- Closes a bench vise: the user turns it by a sliding handle, and it pulls the moving jaw toward a fixed nut.
- Datum: the front face of the thrust washer; distances run rearward.
- Thrust washer: bore 18, outside 31 mm, with a 0.4 mm chamfer. Behind it lies a lined washer, bore 18, 1.5 mm thick.
- Jaw wall: 18.5 mm bore, ending at 18.75 mm. Then come a spring (bore 21, fitted length 22 mm) and a washer (bore 19, 3 mm thick), to be held by a 3.2 mm split pin.
- Nut: Tr18 x 4, 40 mm of thread. It lies from 56 to 96 mm when shut and from 226 to 266 mm at full opening, and must still be full there.
- Handle: round bar of 11.5 mm, passing crosswise ahead of the washer.
- Loads: 82 N m and 34 kN of tension.
- Grease, chips, damp. 5,000 a year.

The weakest place is the thread's run-out, a groove of 13.3 mm diameter. There 34 kN gives about 245 MPa in tension, and some 57 N m of thread torque adds 123 MPa in shear, about 325 MPa combined. Quenched and tempered 42CrMo4 carries that with a good margin. It is bought as bar in that state, turned, and zinc plated.

The shank is 270 mm long, so its full thread still fills the nut at the widest opening, ahead of a 2.5 mm tip chamfer. The thread starts at 58 mm. The plain part before it carries the spring and washer, with a 3.2 mm cross hole at 45.2 mm for the pin.

The head is 23 mm across and 28 mm long. An 11.8 mm hole through its middle lets the handle slide and leaves 5.6 mm of steel on each side. A 0.4 mm fillet under the head fits the washer's chamfer.

CAD program (CadQuery, mm):

```python
"""Lead screw. Along z, from the head's thrust face."""

from math import radians, tan
import cadquery as cq

PLAY = 0.3  # the thread's cut runs this far past the nominal crest
FRONT_WALL = 18
RECESS_L = 3.5
SCREW_HEAD_D = 23
SCREW_HEAD_L = 28
HEAD_CHAMFER = 1
HANDLE_AT = 14
SCREW_D, LEAD, THREAD_DEPTH, GROOVE_TIP, FLANK = 18, 4, 2.25, 1.4, 15  # ISO 2904 Tr18 x 4, 7H/7e, right hand
SHANK_D = SCREW_D - 0.1
ROOT_D = SCREW_D - 2 * THREAD_DEPTH
SCREW_L, RELIEF_AT, RELIEF_L, RELIEF_D, TIP_CHAMFER, HEAD_FILLET = 270, 50, 8, 13.3, 2.5, 0.4
THRUST_T = 2.75
BEARING_T = 1.5
SPRING_L = 22
WASHER_T = 3
PIN_HOLE = 3.2
PIN_D = 2.9
PIN_L = 25
HEAD_GAP = THRUST_T + BEARING_T - RECESS_L
SPRING_AT = HEAD_GAP + FRONT_WALL
PIN_AT = SPRING_AT + SPRING_L + WASHER_T + PIN_D / 2
HANDLE_HOLE = 11.8
SCREW_GROOVE_AT = RELIEF_AT + RELIEF_L - LEAD


def thread_groove(root_d, outward, start, end):
    """The turns of a trapezoidal groove along z, cut from outside (outward = 1) or from a bore (-1)."""
    r, deep = root_d / 2, THREAD_DEPTH + PLAY
    tip, mouth = GROOVE_TIP / 2, GROOVE_TIP / 2 + deep * tan(radians(FLANK))
    turn = (
        cq.Workplane("XZ")
        .polyline([(r, -tip), (r + outward * deep, -mouth), (r + outward * deep, mouth), (r, tip)])
        .close()
        .sweep(cq.Workplane(obj=cq.Wire.makeHelix(LEAD, LEAD, r)), isFrenet=True, combine=False, clean=False)
        .val()
    )
    turns = [turn.moved(cq.Location((0, 0, start + k * LEAD))) for k in range(int((end - start) / LEAD) + 2)]
    return cq.Workplane().newObject(turns)


head, shank = SCREW_HEAD_D / 2, SHANK_D / 2
screw = (
    cq.Workplane("XZ")
    .moveTo(0, -SCREW_HEAD_L)
    .lineTo(head - HEAD_CHAMFER, -SCREW_HEAD_L)
    .lineTo(head, -SCREW_HEAD_L + HEAD_CHAMFER)
    .lineTo(head, 0)
    .lineTo(shank + HEAD_FILLET, 0)
    .tangentArcPoint((shank, HEAD_FILLET), relative=False)
    .lineTo(shank, RELIEF_AT)
    .lineTo(RELIEF_D / 2, RELIEF_AT)
    .lineTo(RELIEF_D / 2, RELIEF_AT + RELIEF_L)
    .lineTo(shank, RELIEF_AT + RELIEF_L)
    .lineTo(shank, SCREW_L - TIP_CHAMFER)
    .lineTo(shank - TIP_CHAMFER, SCREW_L)
    .lineTo(0, SCREW_L)
    .close()
    .revolve(360, (0, 0, 0), (0, 1, 0))
)
handle_hole = cq.Workplane("XZ", origin=(0, 0, -HANDLE_AT)).circle(HANDLE_HOLE / 2).extrude(SCREW_HEAD_D, both=True)
pin_hole = cq.Workplane("YZ", origin=(0, 0, PIN_AT)).circle(PIN_HOLE / 2).extrude(PIN_L / 2, both=True)
screw = screw.cut(handle_hole).cut(pin_hole)
screw = screw.cut(thread_groove(ROOT_D, 1, SCREW_GROOVE_AT, SCREW_L), clean=False)

result = screw
```
